Where a robot arm rises out of a cart's deck there is an open gap, and liquid that runs down the arm must end up outside the cart. The arm's foot is a 136 mm cylinder here. The deck's opening is 203 mm, in a flat raised boss whose top is level out to a diameter of 220 mm. The arm's four screws, with 13 mm heads, are lowered through this part on a 182 mm circle at 45°. A two-piece cap, 214 mm across, then presses on it from above, and has 14.3 mm pegs at the same four places. The arm doesn't turn here, but it is lifted out for exchange with this part on it. Disinfectant is wiped over it daily. 100 are needed a year.

This is a flat ring of soft sheet that grips the arm and lies on the deck. Silicone stands the disinfectant and stretches over the foot without tools. At 2 mm it lies close on the boss, and it lifts off with the arm.

The bore is 135.4 mm, 0.6 mm under the foot, so it seals by its own stretch. The outside is 214 mm, like the cap, which leaves a 5.5 mm wide ring lying on the boss beyond the opening. Water that reaches the rim is then outside the cart.

Four 14 mm holes pass the 13 mm screw heads. The cap's 14.3 mm pegs then fill them tightly, so the ways for the screws don't stay open as leaks. Cutting by laser from sheet needs no mould.

The model, in CadQuery:

```python
"""Apron. Grips the arm's base and lies on the deck's boss, so that what runs down the arm is shed outside the cart."""

import cadquery as cq

LINK_R = 68
BASE_PCD = 182
COLLAR_R = 107
APRON_T, APRON_HOLE, APRON_GRIP = 2, 14, 0.3  # rubber apron under the collar: thickness, holes over the base's bolts, and how tight it sits on base and pegs

apron = (
    cq.Workplane("XY")
    .circle(COLLAR_R)
    .circle(LINK_R - APRON_GRIP)
    .polarArray(BASE_PCD / 2, 45, 360, 4)
    .circle(APRON_HOLE / 2)
    .extrude(APRON_T)
)

result = apron
```
